A small robot's wheel has a pneumatic tyre with a tube, on a rim split at mid-width so that the tyre goes on without levers. Design one half, to be used for both sides: 4,000 a year. Distances are from the joint plane.
- Tyre: ETRTO 50-94, so a 94 mm bead seat; the rim is 31 mm wide in all.
- Hub: 37 mm body with end faces 15 and 14.7 mm from the joint plane, and a 23 mm pilot beyond each face. Six M3 threads in one face, on a 15.5 mm radius.
- The halves are drawn together by M5 screws.
- Valve: a stem 6 mm across leaves the tube at the joint plane and bends sideways at 37.5 mm radius, where a pump must reach it.
- Load: 160 N on the wheel, 110 N sideways at the tread, 18 N·m of torque.
- Wet, gritty ground; the outer face is on show.

One shape, 4,000 times a year, with ribs and a visible face: that is a die casting, in A380. Bore and screw holes are machined afterwards and the face is polished.

A 3 mm web lies at the joint plane and carries the bead seat, with a flange up to 120 mm diameter. The 50 mm tyre bulges over the flange's outer edge, and would chafe on a sharp corner where the die parts. So that edge has a 1 mm radius on the tyre's side, and the die parts at the radius's outer end, 13.5 mm from the joint plane; the flash there is polished off with the face. Eight thin ribs run from the boss to the rim and brace the web against the sideways load. Four of the bays between them have windows; the other four have pads for the M5 screws. The valve's notch opens into a window, so a pump gets at it. Screws and notch are placed so that a half turned over matches its twin.

The boss is a cup that fits over the hub's body, with a 3 mm end bored 23 mm for the pilot. At 18 N·m each M3 screw carries 18 / (6 × 0.0155) = 194 N, about 22 MPa on that 3 mm wall.

CAD program (build123d, mm):

```python
"""Rim half."""

import math
from build123d import *

FREE = {2.5: 2.9, 3: 3.4, 4: 4.5, 5: 5.5, 6: 6.6}  # clearance holes
RIM_R, BEAD_R, RIM_HALF, RIM_WALL = 60, 47, 15.5, 3  # the bead seat is that of ETRTO 50-94
HEEL_R, BOSS_R, BOSS_H = 2.5, 22, 18
RIBS, RIB_T, WINDOW_R = 8, 2.2, (26, 41)
RIM_BOLT_R, RIM_PAD_H, HUB_SCREW_R, HUB_SCREWS = 34, 4, 15.5, 6
PILOT_D = 23
UP = (Align.CENTER, Align.CENTER, Align.MIN)


def tan(degrees):
    return math.tan(math.radians(degrees))


def polar(r, degrees, centre=(0, 0)):
    return centre[0] + r * math.cos(math.radians(degrees)), centre[1] + r * math.sin(math.radians(degrees))


def flipped(corners):
    return [(-c[0], *c[1:]) for c in corners]


def both(corners):
    """A symmetric outline from its +x half."""
    return [*corners, *flipped(corners)[::-1]]


def valve_notch():
    with BuildPart() as notch:
        with Locations(Plane((WINDOW_R[1] - 2, 0, 0), z_dir=(1, 0, 0))):
            Cylinder(4.2, BEAD_R - WINDOW_R[1] + 4, align=UP)
    return notch.part


def rim_casting():
    """Half of the split rim as it leaves the die; the joint face is z = 0."""
    lip, well, flat, cup = RIM_HALF - RIM_WALL, BEAD_R - RIM_WALL + 0.5, BEAD_R + HEEL_R, BOSS_R - RIM_WALL
    with BuildPart() as rib:
        with BuildSketch(Plane.YZ.offset(BOSS_R - 1)) as blade:
            root, web = RIB_T / 2 + 0.7, RIM_WALL - 0.05
            Polygon(*both([(root + 1, 1), (root + 1, web), (root, web), (RIB_T / 2, BOSS_H)]), align=None)
            fillet(blade.vertices().filter_by(lambda v: math.isclose(abs(v.X), root)), 0.8)
        extrude(amount=flat - BOSS_R)
        with BuildSketch(Plane.XZ):
            with BuildLine():
                dish = ThreePointArc((BOSS_R - 2, BOSS_H - 0.5), (RIM_BOLT_R, RIM_HALF - 2.8), (flat, RIM_HALF - 1.2))
                Polyline(dish @ 1, (flat, BOSS_H + 1), (BOSS_R - 2, BOSS_H + 1), dish @ 0)
            make_face()
        extrude(amount=5, both=True, mode=Mode.SUBTRACT)
        with Locations((well + 1, 0, 1)):
            Cone(2.9, 2.3, RIM_HALF - 1.3, align=UP)  # ejector pad
        add(ring(2 * RIM_R, 2 * BEAD_R - 2, lip + 0.5), mode=Mode.SUBTRACT)
    with BuildPart() as rim:
        with BuildSketch(Plane.XZ) as section:
            corners = [(cup + 0.8, 0), (BEAD_R - 0.4, 0), (BEAD_R, lip), (RIM_R, lip), (RIM_R - 0.2, RIM_HALF), (well, RIM_HALF), (well - 0.9, RIM_WALL),
                       (BOSS_R + 0.8, RIM_WALL), (BOSS_R, BOSS_H), (PILOT_D / 2 - 0.7, BOSS_H), (PILOT_D / 2 - 0.5, BOSS_H - RIM_WALL), (cup, BOSS_H - RIM_WALL)]
            Polygon(*corners, align=None)
            # the tyre bulges over corner 3; the die parts at the outer end of its radius
            for k, r in ((2, HEEL_R), (3, 1), (4, 1.5), (5, flat - well), (6, 1.2), (7, 1.2), (8, 1), (11, 0.8)):
                fillet(section.vertices().sort_by_distance(corners[k])[0], r)
        revolve(axis=Axis.Z)
        with PolarLocations(0, RIBS, 180 / RIBS):
            add(rib.part)
        with Locations((0, 0, 1)), PolarLocations(RIM_BOLT_R, RIBS // 2, 360 / RIBS):
            Cone(6.5, 6.2, RIM_PAD_H - 1, align=UP)
        with BuildSketch(Plane.XY.offset(-1)) as window:
            Polygon(*[(x, s * (x * tan(180 / RIBS) - 3.6)) for x, s in ((WINDOW_R[0], -1), (BEAD_R, -1), (BEAD_R, 1), (WINDOW_R[0], 1))], align=None)
            Circle(WINDOW_R[1], mode=Mode.INTERSECT)
            fillet(window.vertices().filter_by(lambda v: abs(v.Y) > 1), 2.5)
        opening = extrude(amount=RIM_WALL + 2, taper=-5, mode=Mode.PRIVATE)
        with PolarLocations(0, RIBS // 2):
            add(opening, mode=Mode.SUBTRACT)
        add(valve_notch(), mode=Mode.SUBTRACT)
    return rim.part


RIM_BOLTS = [polar(RIM_BOLT_R, (k + 0.5) * 720 / RIBS) for k in range(RIBS // 2)]
HUB_HOLES = [polar(HUB_SCREW_R, (k + 0.5) * 360 / HUB_SCREWS) for k in range(HUB_SCREWS)]


def ring(outside, inside, height, z=0):
    with BuildPart() as body:
        with BuildSketch(Plane.XY.offset(z)):
            Circle(outside / 2)
            Circle(inside / 2, mode=Mode.SUBTRACT)
        extrude(amount=height)
    return body.part


with BuildPart() as rim:
    add(rim_casting())
    Hole(PILOT_D / 2)
    with Locations(*RIM_BOLTS):
        Hole(FREE[5] / 2)
    with Locations(*HUB_HOLES):
        Hole(FREE[3] / 2)

result = rim.part
```
